Between a worm reducer's housing and its motor sits this part, which centres the motor, seals the worm's nose and holds the worm's front bearing against 9.2 kN of outward thrust. With distances taken along the worm from the output axis, the housing ends at 145 mm with an 80 mm bore and six M8 threads on a 96 circle; the bearing's outer ring, 80 mm across, must be stopped at 131, its cage needing room beyond; the worm's 50 mm nose runs on to 173 through a 50x68x8 seal; and the motor's face lies at 180, with a 300 mm flange, 230 mm spigot and four M12 bolts on 265. The motor weighs 75 kg, centred 200 mm beyond its face, and 2,000 units are built a year.

The part has to spread from a 96 mm screw circle to a 265 mm bolt circle within 35 mm of length. A dish does that with an even wall, and sand-cast iron gives the dish and its six ribs in one pour. The ribs stand on the motor side, between the screws.

Thrust puts 1.5 kN on each M8 screw. The motor's weight, 736 N at 235 mm from the joint, adds about 1.0 kN to the worst one. Both together stay far below a tightening force of 16 kN.

The pilot is 14 mm long and its end stops the bearing's outer ring; a 72 mm recess, 4 deep, leaves the cage free. A 2.5 mm O-ring in a groove with a 76 mm floor is squeezed by 20%. The rim is 14 mm thick, so the M12 bolts can be screwed through it from behind. A recess 5 mm deep centres the motor.

CAD program (build123d, mm):

```python
"""Motor flange."""

from functools import cache
from build123d import *

FRONT_BEARING = (50, 80, 20, 20, 15.5)  # 32010
INPUT_SEAL = (50, 68, 8)
FLANGE_RING = (76, 2.5, 3.4)
PLAY = 0.04
STOCK = 3
POCKET_DRAFT = 2
WALL = 7
FRONT = 145
FRONT_BOSS_R = 56
SCREW_HOLE = 9
SPOT_D = 15
SPOT = 2
MOTOR_Z, FLANGE_D, MOTOR_CIRCLE, MOTOR_RECESS_D, MOTOR_RECESS, MOTOR_BOLT = 180, 300, 265, 230.04, 5, 12
FLANGE_BACK, DISH_Z, DISH_R, DISH_RIM_R, FLANGE_SCREWS = 166, 154.5, 54, 110, 6
FLANGE_CIRCLE = 96
DISH_RIB = ((108, 172.5), (47, 161), (37, 152.5))  # the crest of each rib: radius, z
FLANGE_PILOT_Z, FLANGE_GROOVE_Z, FLANGE_BORE, CAGE_D, CAGE_ROOM, INPUT_SEAL_Z = 131, 136, 60, 72, 4, 145.5
FLANGE_HOLES = PolarLocations(FLANGE_CIRCLE / 2, FLANGE_SCREWS, 180 / FLANGE_SCREWS).locations
MOTOR_HOLES = PolarLocations(MOTOR_CIRCLE / 2, 4, 45).locations


def at_level(places, z):
    return [Pos(Z=z) * place for place in places]


def turned(*corners):
    """A body of revolution about z, from corners (radius, z) or (radius, z, fillet)."""
    with BuildPart() as body:
        with BuildSketch(Plane.XZ) as section:
            Polygon(*[corner[:2] for corner in corners], align=None)
            for corner in corners:
                if corner[2:]:
                    fillet(section.vertices().sort_by_distance(corner[:2])[0], corner[2])
        revolve(axis=Axis.Z)
    return body.part


def ring(bore, outside, z0, z1):
    return turned((bore / 2, z0), (outside / 2, z0), (outside / 2, z1), (bore / 2, z1))


@cache
def flange_casting():
    rim, face, back = FLANGE_D / 2 + STOCK, MOTOR_Z + STOCK, FLANGE_BACK - STOCK
    pilot, bore, end = FRONT_BEARING[1] / 2 + STOCK, FLANGE_BORE / 2 - STOCK, FLANGE_PILOT_Z - STOCK
    ledge = MOTOR_Z - MOTOR_RECESS
    with BuildPart() as rib:
        with BuildSketch(Plane.XZ):
            Polygon((DISH_R, DISH_Z - 2), (DISH_RIM_R, ledge - 6), *DISH_RIB, align=None)
        extrude(amount=WALL, both=True)
        with BuildSketch(Plane.YZ), Locations((0, DISH_Z - 4)):
            Trapezoid(6, MOTOR_Z - DISH_Z, 90 - POCKET_DRAFT, align=(Align.CENTER, Align.MIN))
        extrude(amount=rim, mode=Mode.INTERSECT)
        fillet(rib.edges().sort_by(SortBy.LENGTH)[-4:].sort_by(Axis.Z)[-2:], 2)
    with BuildPart() as casting:
        add(turned((bore - 0.5, end), (pilot - 0.5, end), (pilot, FRONT - STOCK, 3), (FRONT_BOSS_R, FRONT - STOCK), (FRONT_BOSS_R + 0.5, FRONT + 2.5, 2),
                   (DISH_RIM_R - 6, back, 10), (rim, back), (rim - 0.5, face), (DISH_RIM_R + 0.5, face), (DISH_RIM_R, ledge - 2, 2),
                   (DISH_R, DISH_Z, 10), (bore + 0.5, DISH_Z)))
        with PolarLocations(0, FLANGE_SCREWS):
            add(rib.part)
    return casting.part


pilot, rim, recess, seal = (FRONT_BEARING[1] - PLAY) / 2, FLANGE_D / 2, MOTOR_RECESS_D / 2, INPUT_SEAL[1] / 2
ledge, bore, cage = MOTOR_Z - MOTOR_RECESS, FLANGE_BORE / 2, FLANGE_PILOT_Z + CAGE_ROOM
with BuildPart() as flange:
    add(flange_casting())
    add(turned((seal, INPUT_SEAL_Z), (bore, INPUT_SEAL_Z), (bore, cage), (CAGE_D / 2 - CAGE_ROOM, cage), (CAGE_D / 2, FLANGE_PILOT_Z),
               (pilot - 0.5, FLANGE_PILOT_Z), (pilot, FLANGE_PILOT_Z + 0.5), (pilot, FRONT), (DISH_RIM_R, FRONT),
               (DISH_RIM_R, FLANGE_BACK - STOCK), (DISH_RIM_R + STOCK, FLANGE_BACK), (rim - 0.5, FLANGE_BACK), (rim, FLANGE_BACK + 0.5),
               (rim, MOTOR_Z - 0.5), (rim - 0.5, MOTOR_Z), (recess + 0.5, MOTOR_Z), (recess, MOTOR_Z - 0.5), (recess, ledge),
               (seal + 1, ledge), (seal + 1, DISH_Z), (seal, DISH_Z - 1)), mode=Mode.INTERSECT)
    add(ring(FLANGE_RING[0], FRONT_BEARING[1], FLANGE_GROOVE_Z, FLANGE_GROOVE_Z + FLANGE_RING[2]), mode=Mode.SUBTRACT)
    with Locations(at_level(FLANGE_HOLES, DISH_Z)):
        CounterBoreHole(SCREW_HOLE / 2, SPOT_D / 2, SPOT, DISH_Z - FRONT)
    with Locations(at_level(MOTOR_HOLES, MOTOR_Z)):
        CounterSinkHole(MOTOR_BOLT / 2, MOTOR_BOLT / 2 + 0.3, MOTOR_Z - FLANGE_BACK, 90)

result = flange.part
```
